Closes the hollow top of a clamp's hand knob and gives it its colour.

- Recess: an octagon 37.8 mm across flats, 3 mm deep down to a hub and ribs on which the cap rests.
- Two windows lie opposite each other outside the hub, in line with the middles of two flats of the octagon, each 7.2 mm wide and spanning 13.2 to 16.15 mm from the axis.
- A ledge on each window's outer side faces away from the cap, 12 mm below the resting surface, and reaches out to 17.5 mm from the axis. There are 14 mm down to the knob's underside, which must stay flush.
- Pressed in by hand; no rattle, and no loosening when the knob is turned.
- 50,000 a year.

With ledges already in the knob, two snap hooks hold the cap without glue. Polypropylene suits them because they must bend on the way in.

Each hook tapers from 1.8 to 1.5 mm thick, is 6 mm wide and nearly 14 mm long, and stops 0.2 mm short of the knob's underside. The barb stands out 0.8 mm and has to bend by 0.65 mm to pass the window. That strains the root by about 1.5 × 1.8 × 0.65 / 12² = 1.2%. A slope at the root of each catch draws the cap down onto the hub. It starts 0.4 mm above the ledge. From 0.1 mm it wouldn't press: at the window's edge, 16.15 mm from the axis, it would lie 0.025 mm below the ledge, and a hook moulded 0.1 mm too long would let the cap rattle. From 0.4 mm it lies 0.125 mm above the ledge there, which keeps the hook bent in by 0.07 mm, and it takes up about 0.12 mm either way.

The plate is an octagon 37.5 mm across flats, so it can't turn in its recess. It is 3 mm thick at the rim, with a shallow dish 1.2 mm deep on top. The mould parts at the underside, and two slides free the barbs.

The model, in FreeCAD:

```python
"""Knob cap. Z = 0 is the knob's underside; the cap rests on the hub at Z = 14."""

from math import cos, radians, sin, tan

import FreeCAD as App
import Part
from FreeCAD import Vector

DRAFT = 1
KNOB_H = 17
CAP_AF, CAP_T, DISH_R, DISH_DEPTH = 37.5, 3, 120, 1.2
HOOK_X, HOOK_T, HOOK_W, HOOK_Z, BARB = 16, 1.5, 6, 2, 0.8

ORIGIN, Z_AXIS = Vector(0, 0, 0), Vector(0, 0, 1)


def octagon(across, height, draft, fillet=2):
    """An octagon with flats on the axes and rounded corners."""
    # a core with its corners on the fillet axes, ringed by drafted flats and conical corners
    r = (across / 2 - fillet) / cos(radians(22.5))
    corners = [Vector(r * cos(radians(22.5 + 45 * k)), r * sin(radians(22.5 + 45 * k)), 0) for k in range(8)]
    core = Part.Face(Part.makePolygon(corners + corners[:1])).extrude(Vector(0, 0, height))

    top = fillet - height * tan(radians(draft))
    rim = [Vector(0, 0, 0), Vector(fillet, 0, 0), Vector(top, 0, height), Vector(0, 0, height)]
    profile = Part.Face(Part.makePolygon([corners[0] + p for p in rim + rim[:1]]))
    flat = profile.extrude(corners[7] - corners[0])
    corner = profile.revolve(corners[0], Z_AXIS, 45)

    ring = [s.rotated(ORIGIN, Z_AXIS, 45 * k) for k in range(8) for s in (flat, corner)]
    return core.multiFuse(ring).removeSplitter()


seat, catch = KNOB_H - CAP_T, HOOK_Z - 0.15

cap = octagon(CAP_AF, CAP_T, DRAFT).translated(Vector(0, 0, seat))
dish = Part.makeSphere(DISH_R, Vector(0, 0, KNOB_H - DISH_DEPTH + DISH_R), Vector(0, -1, 0))

# two snap hooks; a slope at the root of each catch presses on the edge of the knob's ledge and draws the cap onto the hub
outline = [
    Vector(x, -HOOK_W / 2, z)
    for x, z in [
        (HOOK_X - HOOK_T - 0.3, seat), (HOOK_X - HOOK_T, 0.2), (HOOK_X - 0.3, 0.2), (HOOK_X + BARB, catch - 0.3), (HOOK_X + BARB, catch),
        (HOOK_X + 0.3, catch), (HOOK_X, HOOK_Z + 0.4), (HOOK_X, seat),
    ]
]
hook = Part.Face(Part.makePolygon(outline + outline[:1])).extrude(Vector(0, HOOK_W, 0))

result = cap.cut(dish).multiFuse([hook, hook.mirror(ORIGIN, Vector(1, 0, 0))]).removeSplitter()
Part.show(result)
```
